A flexible barrier for the front opening of a rotary mower deck. It must let standing grass through and slow down what the blade throws forwards.

Heights are from the line of its four M6 bolts, which sit 78 and 234 to each side of the middle:
- the opening is 516 wide and reaches from 11 to 35 below;
- a steel strip, 520 × 20 and centred on the bolts, clamps it to the wall;
- the blade's edge is 25 below;
- at the lowest cut the ground is 45 below.

It drags through wet grass all day, in sun and frost, and gets torn on stumps, so it should be cheap to replace. 600 a year, plus spares.

EPDM sheet, 3 thick, stands sun, ozone and frost and bends back after the grass has passed. A steel-rule die cuts outline, holes and slits in one stroke, which keeps a wear part cheap.

It is 520 wide, 2 past the opening at each end. It hangs 38 below the bolts: 3 below the opening and 13 below the blade's edge, yet 7 off the ground at the lowest cut.

Seven slits divide it into eight flaps at 65 pitch, so a tuft or stone lifts one flap and the rest stay down. They are 26 long and end 12 below the bolts, just under the clamping strip, so each flap is free over all but the top 1 mm of the opening. The slits are 4 wide with round ends, which resist tearing. Very small stones can still pass through them.

The model, in CadQuery:

```python
"""Curtain. Origin: the line of its bolts."""

import cadquery as cq

CLEAR = {4: 4.5, 6: 6.6, 8: 9, 10: 11}  # ISO 273 clearance holes
CURTAIN_W = 520
CURTAIN_T = 3
CURTAIN_H = 48
CURTAIN_SLIT = 26
CURTAIN_PITCH = 65
STRIP_H = 20
CURTAIN_BOLTS = (-234, -78, 78, 234)

bolt_holes = (
    cq.Workplane("XY")
    .pushPoints([(x, 0) for x in CURTAIN_BOLTS])
    .circle(CLEAR[6] / 2)
    .extrude(CURTAIN_T)
)

slits = (
    cq.Workplane("XY")
    .center(0, STRIP_H / 2 - CURTAIN_H)
    .rarray(CURTAIN_PITCH, 1, CURTAIN_W // CURTAIN_PITCH - 1, 1)
    .slot2D(2 * CURTAIN_SLIT, 4, 90)
    .extrude(CURTAIN_T)
)

curtain = (
    cq.Workplane("XY")
    .center(0, STRIP_H / 2 - CURTAIN_H / 2)
    .rect(CURTAIN_W, CURTAIN_H)
    .extrude(CURTAIN_T)
    .edges("|Z")
    .fillet(3)
    .cut(bolt_holes)
    .cut(slits)
)

result = curtain
```
